Under a router's spindle hangs a dust foot whose skirt must follow bits of different lengths. This part carries the foot's left side and sets its height.

Datum: the spindle's axis, and the foot's top face in its highest position.
- Spindle plate: its left edge is 50.8 mm out, with M6 threads 51.35 mm behind the axis, 34.5 and 94.5 mm up.
- Foot: two M5 threads in its top, 38 mm out, 24 mm behind and 80 mm ahead of the axis.
- The spindle's nose, 73 mm across, passes through the foot.
- The foot must come down by up to 45 mm, set without tools, and must not tilt.
- Half of a 50 N tug from the hose, 148 mm ahead of the axis, comes through here.
- Chips and dust. 300 a year.

The foot is level and the spindle plate's edge upright, so the part is an angle: 3 mm steel, laser-cut, bent once and zinc-plated.

The upright lies against the plate's edge and is 150 mm high. Two slots in it, 6.6 mm wide and 45 mm between centres, give the full drop. The upper slot runs on a fixed pin and the lower one under a thumb screw, so the height is set by hand and the pin stops the foot from tilting. The tug makes 25 N x 199 mm = 5 N m about them; at 60 mm apart they take 83 N each.

The level flange is 148 mm long, to reach both foot screws. It is cut away round the nose at a radius of 37.5 mm, which leaves 1 mm of air. Ahead of the post the upright carries on as a low edge, down to 20 mm at the front, and keeps the long flange from bending.

CAD program (build123d, mm):

```python
"""Left foot bracket."""

from functools import cache
from build123d import *

UP, DOWN, RIGHT, LEFT, BACK, FRONT = (Vector(v) for v in ((0, 0, 1), (0, 0, -1), (1, 0, 0), (-1, 0, 0), (0, 1, 0), (0, -1, 0)))
THIN, LIGHT, HEAVY, PLATE = 2, 3, 5, 6
BEND_R = {THIN: 2, LIGHT: 3, HEAVY: 5, PLATE: 8}
CLEAR = {3: 3.4, 4: 4.5, 5: 5.5, 6: 6.6, 8: 9, 10: 11, 12: 13}
FACE_W = 101.6
FACE_T = 12.7
FACE_EDGE_HOLES = [9.5 + 60 * k for k in range(4)]
SPINDLE_BACK = 45
NOSE_D = 73
SHOE_Z = -25
SHOE_SCREW_X = 38
SHOE_SCREW_Y = (24, -80)
YOKE_BACK, YOKE_FRONT, YOKE_W, YOKE_H, YOKE_KNEE, YOKE_TOE, YOKE_DROP = 60, -88, 24, 150, 45, 20, 45


def outline(plane, *points):
    with BuildSketch(plane) as sketch:
        with BuildLine():
            Polyline(*points, close=True)
        make_face()
    return sketch.sketch


def folded(plane, t, *points):
    """The section of a bent sheet. The points are the corners of one face, with the metal on their left."""
    face = [Vector(p) for p in points]
    ways = [(b - a).normalized() for a, b in zip(face, face[1:])]
    lefts = [Vector(-w.Y, w.X) for w in ways]
    other = [p + (m + n) * (t / (1 + m.dot(n))) for p, m, n in zip(face, [lefts[0], *lefts], [*lefts, lefts[-1]])]
    with BuildSketch(plane) as sketch:
        Polygon(*face, *reversed(other), align=None)
        for p, q, before, after in zip(face[1:], other[1:], ways, ways[1:]):
            inner, outer = (q, p) if before.cross(after).Z > 0 else (p, q)
            fillet(sketch.vertices().sort_by_distance(inner)[0], BEND_R[t])
            fillet(sketch.vertices().sort_by_distance(outer)[0], BEND_R[t] + t)
    return sketch.sketch


YOKE_SCREWS = [(SPINDLE_BACK + FACE_T / 2, z - SHOE_Z) for z in FACE_EDGE_HOLES[:2]]


@cache
def make_right_foot_bracket():
    """It ties the dust foot to an edge of the spindle plate; its slots, one on a pin and one under a thumb screw, let the skirt down as far as the bit's tip."""
    half, post = FACE_W / 2 + LIGHT, YOKE_BACK - YOKE_W
    with BuildPart() as part:
        extrude(folded(Plane.XZ.offset(-YOKE_BACK), LIGHT, (SHOE_SCREW_X - 10, 0), (half, 0), (half, YOKE_H)), YOKE_BACK - YOKE_FRONT, dir=FRONT)
        extrude(outline(Plane.YZ, (YOKE_FRONT, YOKE_TOE), (post, YOKE_KNEE), (post, YOKE_H), (YOKE_FRONT, YOKE_H)), half, both=True, mode=Mode.SUBTRACT)
        with BuildSketch(Plane.YZ):
            with Locations(*[(y, z + YOKE_DROP / 2) for y, z in YOKE_SCREWS]):
                SlotCenterToCenter(YOKE_DROP, CLEAR[6], rotation=90)
        extrude(amount=half, mode=Mode.SUBTRACT)
        Hole(NOSE_D / 2 + 1, LIGHT)
        with Locations(*[(SHOE_SCREW_X, y) for y in SHOE_SCREW_Y]):
            Hole(CLEAR[5] / 2, LIGHT)
    return part.part


with BuildPart() as part:
    mirror(make_right_foot_bracket(), Plane.YZ)

result = part.part
```
